- A rubber track belt runs round a flat aluminium hull. This part lies between them, and the belt's fabric-faced teeth slide on it at up to 1.2 m/s.
- Datum: hull centre, x sideways, y along the hull. The hull face ends at x 180 and y ±198.
- The belt covers x 18.5 to 183.5. Its teeth have 10 mm pitch and pass 3.2 mm off the hull. The pulley axles are at y ±265.
- M3 threads in the hull: x 75 and 128 at y ±193.2; x 48 and 172.3 at y ±65.
- M4 screw heads, 7.6 mm across and 2.2 mm high, stand on the hull at x 44 and 150, y ±193.2, and at x 172.3, y ±45 and ±135.
- Load: about 250 N, at times all on one stair nose.
- Water, grit, and temperature changes of 30 K and more.
- Needed: 24 a year.

Low friction without grease, in water, points to acetal. A 3 mm sheet fills the 3.2 mm under the teeth. Laser cutting needs no tooling. The rebates and countersinks, which a laser can't cut, are then milled in the flat sheet, and the ends are bent hot over a form.

Both tips curve away from the belt, through 30° at 24 mm radius, so a tooth coming off the pulley meets a ramp and not an edge.

Heat is the main trouble. Over the 386 mm between its end screws the strip outgrows the aluminium by about 1 mm in 30 K, and if held at both ends it would buckle into the belt. So two countersunk screws fix one end only. The other six places are slots, 3 mm longer than wide, for shoulder screws. The slots are rebated 1.6 mm, which leaves 1.4 mm under a 1.5 mm shoulder: 0.1 mm of play, with the screw heads below the sliding face. Slots 8.5 mm wide clear the hull's own screw heads.

CAD program (CadQuery, mm):

```python
"""Slide strip."""

import math
import cadquery as cq

HULL_X = 180
HULL_Y = 198
BULKHEAD_T = 9.53
FRAME_T = 12.7
WALL_X = HULL_X - FRAME_T
BULKHEAD_Y = HULL_Y - BULKHEAD_T / 2
END_SCREW_X, SIDE_SCREW_X, SIDE_SCREW_Y = (-150, -44, 44, 150), WALL_X + 5, (-135, -45, 45, 135)
STRIP_FROM, STRIP_T, STRIP_SCREW_X, STRIP_OVER, STRIP_TIP = 37, 3, (75, 128), 6, (24, 30, 6)  # each tip: radius, angle, straight
STRIP_GUIDE_X, STRIP_GUIDE_Y, STRIP_SLOT, STRIP_REBATE = (48, SIDE_SCREW_X), 65, 3, 1.6  # a strip grows by 1 in 30 K
SLIDE_SHOULDER = (5, 1.5)
SLIDE_HEAD = (9, 1.2)
METRIC = {2: (0.4, 2.4), 3: (0.5, 3.4), 4: (0.7, 4.5), 5: (0.8, 5.5), 6: (1, 6.6)}


def sin(angle):
    return math.sin(math.radians(angle))


def cos(angle):
    return math.cos(math.radians(angle))


def countersunk_hole(body, points, size):
    """Countersunk holes through the body, with their heads in its face on z = 0."""
    d, head = METRIC[size][1], 2.24 * size + 0.1
    return body.copyWorkplane(cq.Workplane("YX")).pushPoints([(y, x) for x, y in points]).cskHole(d, head, 90)


SKIN_SCREWS = [(x, j * BULKHEAD_Y) for j in (-1, 1) for x in END_SCREW_X] + [(i * SIDE_SCREW_X, y) for i in (-1, 1) for y in SIDE_SCREW_Y]
STRIP_FIXED, STRIP_FREE = ([(x, j * BULKHEAD_Y) for x in STRIP_SCREW_X] for j in (-1, 1))
STRIP_INNER, STRIP_OUTER = ([(x, j * STRIP_GUIDE_Y) for j in (-1, 1)] for x in STRIP_GUIDE_X)
STRIP_SLOTS = STRIP_FREE + STRIP_INNER + STRIP_OUTER
HEAD_ROOM = 8.5


def make_slide_strip():  # the belt's teeth slide on z = 0, and both tips bend away from them; it is fast at one end, and free to grow under six shoulder screws
    half, (r, angle, tip) = HULL_Y + STRIP_OVER, STRIP_TIP
    slots = ((STRIP_SLOTS, SLIDE_SHOULDER[0] + 0.4, STRIP_T), (STRIP_SLOTS, SLIDE_HEAD[0] + 1, STRIP_REBATE), ([(x, y) for x, y in SKIN_SCREWS if x > 0], HEAD_ROOM, STRIP_T))
    strip = bent_angle(STRIP_T, r, half, tip, angle).extrude(HULL_X - STRIP_FROM).mirror("XZ", union=True)
    for places, wide, deep in slots:
        strip = strip.cut(cq.Workplane("XY").pushPoints(places).slot2D(STRIP_SLOT + wide, wide, 90).extrude(deep))
    return countersunk_hole(strip, STRIP_FIXED, 3)


def bent_angle(t, r, first, second, angle=90):
    """The end face of a bent strip: the first leg lies on z = 0 from y = 0, and at y = first it bends up into the second."""
    def spot(radius, a, on=0):
        return first + radius * sin(a) + on * cos(a), r + t - radius * cos(a) + on * sin(a)
    return (
        cq.Workplane("YZ", origin=(STRIP_FROM, 0, 0))
        .lineTo(first, 0)
        .threePointArc(spot(r + t, angle / 2), spot(r + t, angle))
        .lineTo(*spot(r + t, angle, second))
        .lineTo(*spot(r, angle, second))
        .lineTo(*spot(r, angle))
        .threePointArc(spot(r, angle / 2), spot(r, 0))
        .lineTo(0, t)
        .close()
    )


result = make_slide_strip()
```
